This part carries a small servo motor on its machine and holds the front shaft bearing. Measure from the mounting face, with angles from the horizontal, anticlockwise as seen from the front.

- Machine: 60 mm pilot, 2.5 mm high; four M5 screws in 5.8 mm holes on a 75 mm circle, at 45 degrees.
- Stator housing: 70 mm square, its front end 9 mm behind the face, bore 61 mm. A 4 mm dowel stands 4 mm out of it at 120 degrees on a 70 mm circle.
- Four M4 cap screws on that circle, at 60, 150, 240 and 330 degrees, enter from the front, heads below the face.
- Bearing 12 x 32 x 10, its front 7 mm behind the face. It locates the shaft both ways.
- Room in front of it for a 12 x 24 x 7 shaft seal.
- The potted winding starts 19.5 mm behind the face, or 20.5 mm inside 19.2 mm radius.

The bearing carries 253 N across the shaft; peak torque is 4.74 N m. We need 10,000 a year.

The bearing must run true to both the pilot and the housing, so the fits and both faces are turned, the holes are drilled, and the rest stays as cast. A380 die casting gives the plate, hub and ribs in one shot at this volume.

The spigot is 60.96 mm across and 3 mm long, 0.04 mm under the housing's bore. It is cut in one chucking with the 32.02 mm bearing seat. The bearing sits against a shoulder, and a groove of 33.7 mm behind it takes a circlip; the small play leaves room for retaining compound. In front, a 24 mm recess takes the seal.

Between hub and spigot the back is hollowed to a 3 mm floor, with six 2.5 mm ribs. The hub ends 20 mm behind the face, 0.5 mm short of the winding.

Counterbores of 8 mm, 4.4 mm deep, sink the 4 mm screw heads. They clear the pilot by 1 mm and leave about 0.5 mm to the side, the thinnest place. The dowel's hole is 4.2 mm.

The part in FreeCAD (millimetres):

```python
"""Front flange."""

import math
import FreeCAD as App
import Part
from FreeCAD import Vector

SIDE = 70
FLANGE_CORNER = 7
FLANGE_T = 9
LEAD_IN = 0.5
EDGE_BREAK = 0.3
STOCK = 0.6  # on machined faces
FLANGE_DRAFT = 1
INNER_DRAFT = 2
PIN_DRAFT = 3  # of cored holes
CAST_FILLET = 1
PILOT_D = 60
PILOT_H = 2.5
MOUNT_CIRCLE = 75
MOUNT_HOLE = 5.8
RECESS_D = 24  # takes a 12 x 24 x 7 shaft seal, which this version lacks
FRONT_SPIGOT_D = 61
SPIGOT_L = 3
SPIGOT_WALL = 2.5
SPIGOT_PLAY = 0.04
FRONT_HUB_D = 37.5
FRONT_HUB_END = -20
FLANGE_FLOOR = -0.5
FLANGE_RIBS = 6
RIB_T = 2.5
TIE_CIRCLE = 70
TIE_ANGLE = 60
TIE_HOLE = 4.5
TIE_CBORE_D = 8
TIE_CBORE_DEPTH = 4.4
DOWEL_D = 4
DOWEL_ANGLE = 120
DOWEL_DEPTH = 4.5
DOWEL_PLAY = 0.2
FRONT_BEARING = (12, 32, 10)  # 6201
FRONT_BEARING_X = -7  # its front face
SEAT_PLAY = 0.02  # the bearing's outer ring is bonded
BORE_CLIP = dict(t=1.2, lug=5.4, back=3.2, hole=2.5, groove=33.7, slot=1.3, gap=6.6)  # DIN 472 32 x 1.2

Z = Vector(0, 0, 1)


def tan(angle):
    return math.tan(math.radians(angle))


def polar(radius, angle):
    return radius * math.cos(math.radians(angle)), radius * math.sin(math.radians(angle))


TIE_SPOTS = [polar(TIE_CIRCLE / 2, TIE_ANGLE + 90 * k) for k in range(4)]
MOUNT_SPOTS = [polar(MOUNT_CIRCLE / 2, 45 + 90 * k) for k in range(4)]
DOWEL_SPOT = polar(TIE_CIRCLE / 2, DOWEL_ANGLE)


def half_section(points):
    """A closed outline of (radius, height) points, to be revolved."""
    corners = [Vector(r, 0, z) for r, z in points]
    return Part.Face(Part.makePolygon(corners + corners[:1]))


def blind_hole(d, depth):
    """A drilled hole with its point, from z = 0 downward."""
    point = d / 2 / tan(59)
    hole = Part.makeCylinder(d / 2, depth, Vector(0, 0, -depth))
    return hole.fuse(Part.makeCone(0, d / 2, point, Vector(0, 0, -depth - point)))


def rounded_square(side, radius, z):
    """The outline of a square with round corners, centred on the axis."""
    half, c = side / 2, side / 2 - radius
    line = Part.makeLine(Vector(half, -c, z), Vector(half, c, z))
    arc = Part.makeCircle(radius, Vector(c, c, z), Z, 0, 90)
    return Part.Wire([e.rotated(Vector(), Z, 90 * k) for k in range(4) for e in (line, arc)])


def rectangle(x, length, width, z):
    """The outline of a rectangle centred on (x, 0)."""
    a, b = length / 2, width / 2
    return Part.makePolygon([Vector(x - a, -b, z), Vector(x + a, -b, z), Vector(x + a, b, z), Vector(x - a, b, z), Vector(x - a, -b, z)])


def flange_casting():
    back, hub_end, spigot_end = -FLANGE_T - STOCK, FRONT_HUB_END - STOCK, -FLANGE_T - SPIGOT_L - STOCK
    lean = tan(INNER_DRAFT)
    inside = FRONT_SPIGOT_D / 2 - SPIGOT_WALL

    pocket = half_section([
        (FRONT_HUB_D / 2, hub_end), (inside, hub_end), (inside, spigot_end), (inside - lean * (FLANGE_FLOOR - spigot_end), FLANGE_FLOOR),
        (FRONT_HUB_D / 2 + lean * (FLANGE_FLOOR - hub_end), FLANGE_FLOOR)]).revolve(Vector(), Z, 360)
    middle = (FRONT_HUB_D / 2 + inside) / 2
    narrowing = 2 * lean * (FLANGE_T + FLANGE_FLOOR)
    rib = Part.makeLoft([
        rectangle(middle, inside / 2, RIB_T, FLANGE_FLOOR),
        rectangle(middle, inside / 2 - narrowing, RIB_T - narrowing, -FLANGE_T)], True, True)
    pocket = pocket.cut([rib.rotated(Vector(), Z, 360 / FLANGE_RIBS * k) for k in range(FLANGE_RIBS)])
    pocket = pocket.makeFillet(CAST_FILLET, [e for e in pocket.Edges if e.CenterOfMass.z > -FLANGE_T + CAST_FILLET])

    height = FLANGE_T + 2 * STOCK
    inset = height * tan(FLANGE_DRAFT)
    casting = Part.makeLoft([
        rounded_square(SIDE, FLANGE_CORNER, back),
        rounded_square(SIDE - 2 * inset, FLANGE_CORNER - inset, STOCK)], True, True)
    # pilot, spigot and hub are turned from one round
    casting = casting.fuse(Part.makeCylinder(FRONT_SPIGOT_D / 2 + STOCK, PILOT_H + STOCK - hub_end, Vector(0, 0, hub_end)))
    casting = casting.cut(pocket)

    # four holes core out the plate; the dowel takes one
    depth = FLANGE_T - RIB_T + STOCK
    radius = (DOWEL_D - EDGE_BREAK) / 2
    cores = []
    for k in range(4):
        x, y = polar(TIE_CIRCLE / 2, DOWEL_ANGLE + 90 * k)
        cores.append(Part.makeCone(radius, radius - depth * tan(PIN_DRAFT), depth, Vector(x, y, back)))
    return casting.cut(cores)


spigot, seat, end = (FRONT_SPIGOT_D - SPIGOT_PLAY) / 2, (FRONT_BEARING[1] + SEAT_PLAY) / 2, -FLANGE_T - SPIGOT_L
groove, pilot, recess = FRONT_BEARING_X - FRONT_BEARING[2], PILOT_D / 2, RECESS_D / 2
shelf = FRONT_HUB_D / 2 + RIB_T

turned = half_section([  # all that the lathe leaves
    (SIDE, 0), (pilot, 0), (pilot, PILOT_H - LEAD_IN), (pilot - LEAD_IN, PILOT_H), (recess + EDGE_BREAK, PILOT_H), (recess, PILOT_H - EDGE_BREAK),
    (recess, FRONT_BEARING_X), (seat, FRONT_BEARING_X), (seat, groove), (BORE_CLIP["groove"] / 2, groove), (BORE_CLIP["groove"] / 2, groove - BORE_CLIP["slot"]),
    (seat, groove - BORE_CLIP["slot"]), (seat, FRONT_HUB_END + LEAD_IN), (seat + LEAD_IN, FRONT_HUB_END), (shelf, FRONT_HUB_END), (shelf, end),
    (spigot - LEAD_IN, end), (spigot, end + LEAD_IN), (spigot, -FLANGE_T), (SIDE, -FLANGE_T)]).revolve(Vector(), Z, 360)
flange = flange_casting().common(turned)

through = FLANGE_T + 2 * STOCK
holes = [Part.makeCylinder(MOUNT_HOLE / 2, through, Vector(x, y, -FLANGE_T - STOCK)) for x, y in MOUNT_SPOTS]
for x, y in TIE_SPOTS:
    hole = Part.makeCylinder(TIE_HOLE / 2, through, Vector(x, y, -FLANGE_T - STOCK))
    holes.append(hole.fuse(Part.makeCylinder(TIE_CBORE_D / 2, TIE_CBORE_DEPTH + STOCK, Vector(x, y, -TIE_CBORE_DEPTH))))
dowel_hole = blind_hole(DOWEL_D + DOWEL_PLAY, DOWEL_DEPTH).rotated(Vector(), Vector(1, 0, 0), 180)
holes.append(dowel_hole.translated(Vector(DOWEL_SPOT[0], DOWEL_SPOT[1], -FLANGE_T)))
flange = flange.cut(holes)

result = flange
Part.show(result)
```
